A stand holds the display's circuit board at the front of a benchtop diluter, 300 a year, on a steel floor where salty diluent may lie. The board is 118 x 59 x 1.6 mm and its upper face leans 27°, rising to the rear, through a point 41.7 mm above the floor; from that point its four M3 holes lie 55 mm to each side, 11 mm up the slope and 23.5 mm down it. Plugs hang up to 15 mm below the board within 41 mm of the middle, another, 12 mm long, hangs 55.5 mm to the right and 6 mm down the slope, and a foot's nut, 11 mm across, stands on the floor 50 mm in front of the point. A 4 mm hole goes through the floor 5.5 mm behind the point.

The board is light, so 1.5 mm 304 is enough, laser cut and bent. It resists spills that are soon rinsed off, but salty diluent that creeps in between stand and floor can pit both, so the edges of that joint, also around the nut and the pin's hole, must be sealed with silicone after welding. A U-shaped channel, 90 mm wide, stands on the floor. Its sides are 87 mm apart inside, so the middle plugs hang freely between them.

The sides are cut off at 27° and end in four separate tabs, each 12 mm wide, bent outward under the board's holes. One long flange on each side would block the plug on the right; between two tabs it has room. Their undersides lie 10 mm below the board, and M3 standoffs of that length are pressed in flush with them. Such standoffs need about 6 mm from their centres to the tab's end, or the edge bulges and they hold less. Tabs that ended 60 mm from the middle would leave only 5 mm, so they reach 61 mm, which is 2 mm beyond the board's edge.

A tongue, 57 mm wide, runs forward along the floor and gives more area for spot welds. It has a 12 mm hole around the foot's nut. A 4 mm hole in the channel's floor pins the stand in place while it is welded, and the nut in its hole keeps it from turning by more than about half a degree.

CAD program (CadQuery, mm):

```python
"""Display bracket. y runs to the rear and z up; the origin is midway across, 200.5 mm behind the brief's point and 14 mm below the steel floor's upper face."""

import math
import cadquery as cq

SIDES = (-1, 1)
FORWARD = cq.Location((0, 0, 0), (1, 0, 0), 90)
CLINCH = {3: (4.2, 6.3, 1.5), 4: (5.4, 7.9, 2), 5: (6.4, 8.7, 2), 6: (8.7, 11, 4)}  # shank, body, height
STANDOFF = {3: 4.2, 4: 7.1}
THICK, THIN = 2, 1.5
FOOT_H = 12
DECK = FOOT_H + THICK
NOSE_FOOT = (0, -250.5)
JIG_HOLE = (0, -195, 4)  # pins the display bracket for welding
SHELF_Z = 66
BOARD_T = 1.6
DISPLAY_TILT = 27
DISPLAY = cq.Location((0, -200.5, 55.7), (1, 0, 0), DISPLAY_TILT)
PANEL_LIFT = 10
PANEL_HOLES = [(s * 55, y) for y in (11, -23.5) for s in SIDES]
STAND_W, STAND_FRONT, STAND_REAR, STAND_TONGUE, STAND_TIP, STAND_TAB, STAND_REACH = 90, -224, -177, 57, -260.5, 12, 61  # the tabs leave 6 around the standoffs' centres

BEND_IN, BEND_OUT = THIN, 2 * THIN  # radii of a bend's two faces


def channel_block(width, bottom, radius):
    """Block from bottom up to the shelf, its lower long edges rounded."""
    return (
        cq.Workplane("XY", origin=(0, STAND_FRONT, bottom))
        .box(width, STAND_REAR - STAND_FRONT, SHELF_Z - bottom, centered=(True, False, False))
        .edges("|Y and <Z")
        .fillet(radius)
    )


tab_z = -BOARD_T - PANEL_LIFT
display_plane = cq.Workplane(cq.Plane(DISPLAY))

# channel, its sides cut off parallel to the display
bracket = channel_block(STAND_W, DECK, BEND_OUT).cut(
    channel_block(STAND_W - 2 * THIN, DECK + THIN, BEND_IN)
)
bracket = bracket.cut(
    display_plane.workplane(offset=tab_z - 2 * THIN).rect(200, 200).extrude(100)
)

# tabs bent outwards under the panel's standoffs
for hx, hy in PANEL_HOLES:
    s = math.copysign(1, hx)
    tab = (
        cq.Workplane(cq.Plane(DISPLAY * cq.Location((0, hy, 0)) * FORWARD))
        .moveTo(s * (STAND_W / 2 - THIN), tab_z - 2 * THIN)
        .vLineTo(tab_z + THIN - BEND_OUT)
        .tangentArcPoint((s * BEND_OUT, BEND_OUT))
        .hLineTo(s * STAND_REACH)
        .vLineTo(tab_z)
        .hLineTo(s * (STAND_W / 2 + BEND_IN))
        .tangentArcPoint((-s * BEND_IN, -BEND_IN))
        .vLineTo(tab_z - 2 * THIN)
        .close()
        .extrude(STAND_TAB / 2, both=True)
    )
    bracket = bracket.union(tab)
bracket = bracket.cut(
    display_plane.workplane(offset=tab_z)
    .pushPoints(PANEL_HOLES)
    .circle(STANDOFF[3] / 2)
    .extrude(THIN)
)

# tongue
tongue = (
    cq.Workplane("XY", origin=(0, STAND_TIP, DECK))
    .box(STAND_TONGUE, STAND_FRONT - STAND_TIP, THIN, centered=(True, False, False))
    .edges("|Z and <Y")
    .chamfer(9.5)
)
bracket = bracket.union(tongue)

for hx, hy, d in ((*NOSE_FOOT, CLINCH[6][1] + 1), JIG_HOLE):
    bracket = bracket.cut(
        cq.Workplane("XY", origin=(hx, hy, DECK)).circle(d / 2).extrude(THIN)
    )

result = bracket
```
